A feeder box pushes a pressure hose through a flexible conduit, and this fitting joins the conduit to the box. The box wall is 12 mm thick with an M32 x 1.5 thread through it. The conduit ends in a sleeve with a 45 mm shank, 45.5 mm long up to its collar, and a 32 mm bore. Measured from the collar, a ring groove 6 mm wide and 39 mm in diameter has its middle 21.5 mm along the shank. The hose is 20.4 mm in diameter, its crimped end 23 mm, and both must slide through without catching. Pushing the hose pulls the conduit away from the box with up to 820 N. The fitting is screwed in by hand, often with wet gloves. Fifty a year are needed.

All its interfaces are round and share one axis, so the ferrule is turned from 304 bar, which stands the wet without a coating.

A 13 mm threaded nose fills the box wall, with a relief so that the 56 mm shoulder seats flat. The bore is 26.5 mm, which passes the 23 mm hose end. At the relief the nose is only 1.55 mm thick, yet 820 N over its 137 mm² is 6 MPa, and the shoulder steadies it against side loads.

The socket is 45.5 mm wide and 45 mm deep, so the sleeve lands on its floor. From there a taper leads the hose from 32.5 mm into the narrower bore. Two M5 threads through the wall, 21 mm from the mouth, put screws into the sleeve's groove. They hold the pull, and the ferrule can turn freely until they are tightened. Two grooves round the outside keep a wet glove from sliding along the ferrule, but not from slipping round it, since they run the way the hand turns. For screwing it in, a hexagon is therefore milled round the socket, 50.8 mm across flats and starting 35 mm from the mouth. Its corners stand 2.6 mm higher than the middle of its flats and give the glove a hold; behind the flats, 2.65 mm of wall is left. The two screws pass through corners, where the wall keeps its full 5.25 mm.

The part in OpenSCAD (millimetres):

```openscad
// Ferrule. z = 0 is the shoulder on the box wall, and the nose points to -z. The mouth is at z = 85, and the sleeve's collar at z = 85.5.

$fn = 96;
eps = 0.01;

CONDUIT_D = 45;
FERRULE_D = 56;
FERRULE_L = 85;
FERRULE_NOSE = 13;
FERRULE_SOCKET = 45;
FERRULE_BORE = 26.5;  // the bore passes the hose with its crimped end
FERRULE_RINGS = [18, 36];
FERRULE_SCREW_Z = 64;
FERRULE_FLOOR = FERRULE_L - FERRULE_SOCKET;
FERRULE_HEX = [50.8, 35];  // the hexagon gives a wet glove its hold and takes a 2 inch spanner; the screws pass through two of its corners
M5 = 5;
M32F = 32;

FERRULE_RELIEF = [29.6, 3];
FERRULE_GROOVE = [3, 1.5];

r = FERRULE_D / 2;
nose = M32F / 2;
bore = FERRULE_BORE / 2;
socket = CONDUIT_D / 2 + 0.25;
relief = FERRULE_RELIEF[0] / 2;

module body() {
    rotate_extrude()
        polygon([
            [bore, 1 - FERRULE_NOSE],
            [bore + 1, -FERRULE_NOSE],
            [nose - 1, -FERRULE_NOSE],
            [nose, 1 - FERRULE_NOSE],
            [nose, -FERRULE_RELIEF[1]],
            [relief, -FERRULE_RELIEF[1]],
            [relief, 0],
            [r - 1, 0],
            [r, 1],
            [r, FERRULE_L - 15],
            [r - 3, FERRULE_L],
            [socket + 0.5, FERRULE_L],
            [socket, FERRULE_L - 0.5],
            [socket, FERRULE_FLOOR],
            [bore + 3, FERRULE_FLOOR],
            [bore, FERRULE_FLOOR - 6]
        ]);
}

module ring_groove() {
    w = FERRULE_GROOVE[0];
    deep = FERRULE_GROOVE[1];
    rotate_extrude()
        translate([r - deep, 0])
            square([deep + 1, w]);
}

module flats() {
    translate([0, 0, FERRULE_L - FERRULE_HEX[1]])
        linear_extrude(FERRULE_HEX[1] + eps)
            difference() {
                circle(FERRULE_D);
                circle(d = FERRULE_HEX[0] / cos(30), $fn = 6);
            }
}

// Both screw holes, in line across the socket
module screw_holes() {
    translate([0, 0, FERRULE_SCREW_Z])
        rotate([0, 90, 0])
            cylinder(d = M5, h = FERRULE_D + 2, center = true);
}

difference() {
    body();
    for (z = FERRULE_RINGS)
        translate([0, 0, z])
            ring_groove();
    flats();
    screw_holes();
}
```
